This body joins the foot of an electric cylinder to its screw bearing and its motor, and houses the belt between them. 120 a year.

Datum: screw axis, z = 0 at the fork's face, x toward the motor.
- Fork at z = 0: M8 screws at (±30, ±62), 8 mm dowels at (0, ±62).
- Bearing housing at z = 78: 90 mm square, M8 screws from inside at (±33, ±33). A 62 mm bearing reaches 5 mm below that face and stands on a 1 mm shim.
- Motor at z = 78, x = 128: pilot 110 × 3.5 mm, four M8 screws on a 130 mm circle at 45°. It shifts 2 mm each way to tension the belt, drawn by an M8 screw along x at z = 32.
- Inside: two pulleys 77 mm across, up to z = 60, and a plate 112 × 106 × 5 mm under the motor's screws.
- A cover closes the open side with M6 screws at x = 60 and 193, y = ±62.
- Housing pull: 35 kN at worst.
- The 72 kg cylinder is lifted level, from two M8 eyes in the end wall beside the motor and a strap through the fork at the rod's far end, never from the eyes alone.

All the leg's force passes through this body, and bearing and motor must stand parallel. It is milled from S355 plate, with both seats cut in one set-up. A welded box would need the same milling afterwards.

The pocket is 230 × 108 × 66 mm. That leaves 1 mm beside the motor's plate and side walls of 16 mm, so that the M8 threads at y = 62 sit in mid-wall. The roof is 12 mm. If only the 90 mm under the housing carries the pull, the roof bends at the wall with 17.5 kN × 21 mm / 2,160 mm³, about 170 MPa.

The bearing's seat is 6 mm deep and also centres the housing. The motor's pilot recess and screw holes are slots with 4 mm of travel, and a 9 mm hole in the end wall takes the tension screw. Two M8 threads in that wall take lifting eyes.

The model, in CadQuery:

```python
"""Transfer case."""

import math
import cadquery as cq

DOWEL_D = 8
DOWEL_PRESS = DOWEL_D - 0.03
FOOT_Z = 80
FOOT_T = 24
CASE_Z = FOOT_Z + FOOT_T
CASE_X0, CASE_X1, CASE_W, CASE_H, CASE_R = -52, 203, 140, 78, 3
POCKET_X0, POCKET_X1, POCKET_W, POCKET_H, POCKET_R = -43, 187, 108, 66, 10
WALL_Y = 62
FOOT_SCREWS = [(x, y) for x in (-30, 30) for y in (-WALL_Y, WALL_Y)]
FOOT_DOWELS = [(0, -WALL_Y), (0, WALL_Y)]
COVER_SCREWS = [(x, y) for x in (60, 193) for y in (-WALL_Y, WALL_Y)]
EYE_Y, EYE_Z = 45, 60
MOTOR_X, BELT_SLIDE = 128, 4  # centre distance of a 480-8M belt on 28 teeth; the slots' travel
MOTOR_PILOT = 110
MOTOR_PILOT_H = 3.5
MOTOR_PCD = 130
MOTOR_WINDOW = 84
PULLEY_Z = 108
PULLEY_L = 56
JACK_Z = PULLEY_Z + PULLEY_L / 2  # in the belt's plane; it sets 1200 N between the shafts, at which a span rings at 180 Hz
HOUSING_SPOT, HOUSING_SINK = 15, 4  # the heads stand clear of the belt
HOUSING_SCREW = 33
THRUST_D = 62
THRUST_LEDGE, THRUST_SEAT = 52, 6  # the lower bearing stands in the case and pilots the housing
CLEARANCE = {4: 4.5, 5: 5.5, 6: 6.6, 8: 9, 10: 11}
PITCH = {4: 0.7, 5: 0.8, 6: 1, 8: 1.25, 10: 1.5, 12: 1.75, 16: 2}


def polar(r, angle):
    return r * math.cos(math.radians(angle)), r * math.sin(math.radians(angle))


def corners(r):
    return [polar(r, a) for a in (45, 135, 225, 315)]


def turned(profile):
    """A turned piece about Z from its half section, given as (diameter, z)."""
    points = [(d / 2, z) for d, z in profile]
    return cq.Workplane("XZ").polyline(points).close().revolve(360, (0, 0), (0, 1))


def tapped(d, depth):
    """A blind tapped hole, up from z = 0: the thread, then the tap drill's run and point."""
    core, floor = d - PITCH[d], depth + 3 * PITCH[d]
    return turned([(0, 0), (d, 0), (d, depth), (core, depth), (core, floor), (0, floor + 0.3 * core)])


MOTOR_SCREWS = [(MOTOR_X + x, y) for x, y in corners(MOTOR_PCD / 2)]
HOUSING_SCREWS = [(x, y) for x in (-HOUSING_SCREW, HOUSING_SCREW) for y in (-HOUSING_SCREW, HOUSING_SCREW)]
EYES = [(y, EYE_Z) for y in (-EYE_Y, EYE_Y)]
FOOT_TAP = 19
COVER_TAP = 13
DOWEL_DEPTH = 12

BOTTOM = cq.Workplane("XY")
POCKET_ROOF = cq.Workplane("XY", origin=(0, 0, POCKET_H))
TOP = cq.Workplane("XY", origin=(0, 0, CASE_H))
END = cq.Workplane("YZ", origin=(CASE_X1, 0, 0))

case = (
    cq.Workplane("XY", origin=((CASE_X0 + CASE_X1) / 2, 0, 0))
    .rect(CASE_X1 - CASE_X0, CASE_W)
    .extrude(CASE_H)
    .edges("|Z")
    .fillet(CASE_R)
)
pocket = (
    cq.Workplane("XY", origin=((POCKET_X0 + POCKET_X1) / 2, 0, 0))
    .rect(POCKET_X1 - POCKET_X0, POCKET_W)
    .extrude(POCKET_H)
    .edges("|Z")
    .fillet(POCKET_R)
)
thrust_bore = turned([
    (0, POCKET_H),
    (THRUST_LEDGE, POCKET_H),
    (THRUST_LEDGE, CASE_H - THRUST_SEAT),
    (THRUST_D, CASE_H - THRUST_SEAT),
    (THRUST_D, CASE_H - 0.5),
    (THRUST_D + 1, CASE_H),
    (0, CASE_H),
])
case = case.cut(pocket).cut(thrust_bore)

# motor pilot, window and slots, housing screws
case = (
    case.copyWorkplane(TOP)
    .pushPoints([(MOTOR_X, 0)])
    .slot2D(BELT_SLIDE + MOTOR_PILOT + 0.2, MOTOR_PILOT + 0.2)
    .cutBlind(-MOTOR_PILOT_H - 0.5)
    .copyWorkplane(TOP)
    .pushPoints([(MOTOR_X, 0)])
    .circle(MOTOR_WINDOW / 2)
    .cutBlind(POCKET_H - CASE_H)
    .copyWorkplane(TOP)
    .pushPoints(MOTOR_SCREWS)
    .slot2D(BELT_SLIDE + CLEARANCE[8], CLEARANCE[8])
    .cutBlind(POCKET_H - CASE_H)
    .copyWorkplane(TOP)
    .pushPoints(HOUSING_SCREWS)
    .circle(CLEARANCE[8] / 2)
    .cutBlind(POCKET_H - CASE_H)
    .copyWorkplane(POCKET_ROOF)
    .pushPoints(HOUSING_SCREWS)
    .circle(HOUSING_SPOT / 2)
    .cutBlind(HOUSING_SINK)
)

for spots, d, depth in ((FOOT_SCREWS, 8, FOOT_TAP), (COVER_SCREWS, 6, COVER_TAP)):
    for x, y in spots:
        case = case.cut(tapped(d, depth).translate((x, y, 0)))

# foot dowels, lifting eyes and the jack screw
case = (
    case.copyWorkplane(BOTTOM)
    .pushPoints(FOOT_DOWELS)
    .circle(DOWEL_PRESS / 2)
    .cutBlind(DOWEL_DEPTH + 2)
    .copyWorkplane(END)
    .pushPoints(EYES)
    .circle(4)
    .cutBlind(-(CASE_X1 - POCKET_X1 + POCKET_R))
    .copyWorkplane(END)
    .pushPoints([(0, JACK_Z - CASE_Z)])
    .circle(CLEARANCE[8] / 2)
    .cutBlind(-(CASE_X1 - POCKET_X1))
)

result = case
```
